Two graphite bars, 8 mm wide and 118 mm long, have to swing down onto a gel and put 300 V across it. Design the plate that carries them, on a square 12 mm aluminium shaft: the bars lie 39 and 110 mm from the shaft's axis, each on two M3 plastic screws at y = ±54.5 mm, beside a 100 mm wide bed; the far bar is fixed, while the near one is sprung and slides on its screws. The shaft turns between lugs whose inner faces are at y = -50 and 53 mm and which reach 29.8 mm out from the axis, measured along the plate as it swings past, and it is solid from y = -36 to 30 mm. The motor is driven at 135 N mm, vapour of 5% acetic acid comes from a stain tank nearby and heat from a gel at up to 65 °C, and the yearly need is 150.

The plate itself keeps the two bars and the metal shaft apart electrically, so it is polypropylene, which also stands the acid. It is a flat outline, laser-cut from 4 mm sheet. The motor's full 135 N mm bends a section of 96 x 4 mm with 135 / (96 x 4² / 6) = 0.5 MPa, so no ribs are needed.

At the shaft the plate is 96 mm wide, to turn between the lugs. From 31 mm out, beyond their reach, it widens to 122 mm, because the bars' screws stand beside the bed.

The far bar's screws pass through 3.4 mm holes. The near bar's are threaded into the plate and locked by nuts, so they stand still while the bar slides on them. Three M3 screws at y = -30, 0 and 22 mm hold the plate to the solid length of the shaft.

CAD program (CadQuery, mm):

```python
"""Electrode lid."""

import cadquery as cq

RIDGE_X = (20, 91)
NEST_X = 42
LID_X = 172
BAR_W = 8
BAR_L = 118
LID_W = 96
LID_T = 4
SHAFT = 12
SIDES = (-1, 1)

BARS = [NEST_X + x - LID_X for x in RIDGE_X]
LID_SCREWS = [(0, y) for y in (-30, 0, 22)]
BAR_SEATS = [s * (BAR_L - 9) / 2 for s in SIDES]  # beside the bed
BAR_NUTS = [(x, y) for x in BARS for y in BAR_SEATS]

far, near = [x + s * BAR_W for s, x in zip(SIDES, BARS)]
outline = [(SHAFT / 2, LID_W / 2), (near, LID_W / 2), (near, BAR_L / 2 + 2), (far, BAR_L / 2 + 2)]
lid = (
    cq.Workplane("XY", origin=(0, 0, SHAFT / 2))
    .polyline(outline + [(x, -y) for x, y in outline[::-1]])
    .close()
    .extrude(LID_T)
    .edges("|Z")
    .fillet(4)
    .faces(">Z")
    .workplane(origin=(0, 0, 0))
    .pushPoints(LID_SCREWS + BAR_NUTS[:2])
    .hole(3.4)
    .faces(">Z")
    .workplane(origin=(0, 0, 0))
    .pushPoints(BAR_NUTS[2:])
    .hole(3)  # these screws are locked by their nuts, and the near bar slides on them
)

result = lid
```
